A 4.6 kg battery pack lies on runners in a mobile robot. One of these parts at each end keeps it from sliding or lifting; the rear one is removed to pull the pack out.

Heights are from the floor plate's top, distances outward from the pack's end face.

1. The pack's underside is at 22 mm, its top at 100.
2. The plate has two M5 threads, 22 mm apart across the pack's centre line, 19.4 mm out.
3. Foam pads of 20 × 25 × 6 mm go between this part and the pack, one on its top and one on its end, centred 36 mm up. They work when squeezed by about a quarter.
4. Plugs and a pull loop leave 23 mm free on each side of the centre line.
5. Other equipment begins 31 mm out. At the front, a lidar also hangs over this part's place: it begins 11 mm out and 92 mm up.
6. If the robot hits a wall, the pack pushes with 100 N through the end pad.

We need 600 a year, for dry indoor use.

One strip with two bends can stop the pack in both directions, so this is 2 mm S235, laser cut, bent and zinc plated.

The upright stands 4.4 mm off the pack's end, and the lip passes 4.4 mm over its top. Both squeeze a 6 mm pad by 27%. The lip reaches 28 mm in from the upright, enough for a 20 mm pad beside the bend.

The strip is 40 mm wide, so it passes between the plugs and the loop. The foot points away from the pack, where a key reaches its two 5.5 mm holes, and ends 27.4 mm out.

The 100 N push bends the foot: 100 × 35 = 3,500 N mm on the section left by the holes, (40 - 11) × 2²/6 = 19.3 mm³, gives 181 MPa, against a yield of 235.

Both ends use the same part.

CAD program (CadQuery, mm):

```python
"""Battery strap. One at each end of the battery, with a lip over its top; the rear one comes off to free it.

x = 0 is the upright's face toward the battery, 4.4 outward from the battery's end; z = 0 is the floor plate's top.
"""

import cadquery as cq

SHEET, BEND_R = 2, 2
BATTERY = (158, 240, 78)
PAD_GAP = 4.4
RUNNER_H = 20
STRAP_W, STRAP_FOOT, STRAP_LIP, STRAP_SCREW = 40, 23, 28, (15, 11)
STRAP_H = SHEET + RUNNER_H + BATTERY[2] + PAD_GAP
CLEAR = {3: 3.4, 4: 4.5, 5: 5.5, 6: 6.6, 12: 13}  # ISO 273 clearance holes

STRAP_SECTION = (
    (-STRAP_LIP, STRAP_H), (0, STRAP_H), (0, 0), (STRAP_FOOT, 0),
    (STRAP_FOOT, SHEET), (SHEET, SHEET), (SHEET, STRAP_H + SHEET), (-STRAP_LIP, STRAP_H + SHEET),
)

near = cq.selectors.NearestToPointSelector
inner = near((0, 0, STRAP_H)) + near((SHEET, 0, SHEET))
outer = near((SHEET, 0, STRAP_H + SHEET)) + near((0, 0, 0))

strap = (
    cq.Workplane("XZ")
    .polyline(STRAP_SECTION).close()
    .extrude(STRAP_W / 2, both=True)
    .edges(inner).fillet(BEND_R)
    .edges(outer).fillet(BEND_R + SHEET)
)

screw_holes = (
    cq.Workplane("XY", origin=(0, 0, -SHEET))
    .pushPoints([(STRAP_SCREW[0], side * STRAP_SCREW[1]) for side in (1, -1)])
    .circle(CLEAR[5] / 2)
    .extrude(3 * SHEET)
)

result = strap.cut(screw_holes)
```
